A bearing box with its wheel, well over 50 kg, is jacked up against a flat steel seat and bolted there. A dowel in the seat then fixes it lengthwise. The fitter works from below and can't see the dowel. A pair of these parts must bring the box close enough for the dowel to find its slot.

- Datum: the seat's underside and the middle of its 420 mm length.
- The box's foot is 310 mm long and 38 mm thick, with 1 to 7 mm of shims above it.
- The dowel reaches 14 mm below the seat. Its slot catches it within 2 mm either way.
- One part goes at each end of the foot, permanently fixed to the seat.
- It takes knocks during fitting and no running load.
- Needed: 960 a year.

The box must be centred before it meets the dowel, so the stop has to reach lower than the dowel's 14 mm. I make it 20 mm high. The lower corner on the foot's side is cut back 5 × 5 mm as a lead-in. Its straight face therefore begins 15 mm below the seat, 1 mm before the dowel's tip.

Set with 0.6 mm of play at each end of the foot, the pair holds the box inside the 2 mm that the slot can catch. With the thickest shims, 8 mm of straight face still stands beside the foot.

The seat runs 55 mm past the foot. A 40 mm long stop leaves about 14 mm there for its end weld. It is laser cut from 20 mm S235, which welds readily to the seat and stands up to knocks.

The model, in CadQuery:

```python
"""Box stop. Hangs from a seat, with its face x = 0 toward the foot of the bearing box.

y points up, and y = 0 is the seat's underside. x = 0 stands 155.6 mm from the middle of the seat's length.
"""

import cadquery as cq

FLANGE_T = 20
BOX_STOP_L, BOX_STOP_H, BOX_STOP_LEAD = 40, 20, 5

thickness = FLANGE_T

result = (
    cq.Workplane("XY")
    .polyline([(0, 0), (BOX_STOP_L, 0), (BOX_STOP_L, -BOX_STOP_H), (BOX_STOP_LEAD, -BOX_STOP_H), (0, BOX_STOP_LEAD - BOX_STOP_H)])
    .close()
    .extrude(thickness / 2, both=True)
)
```
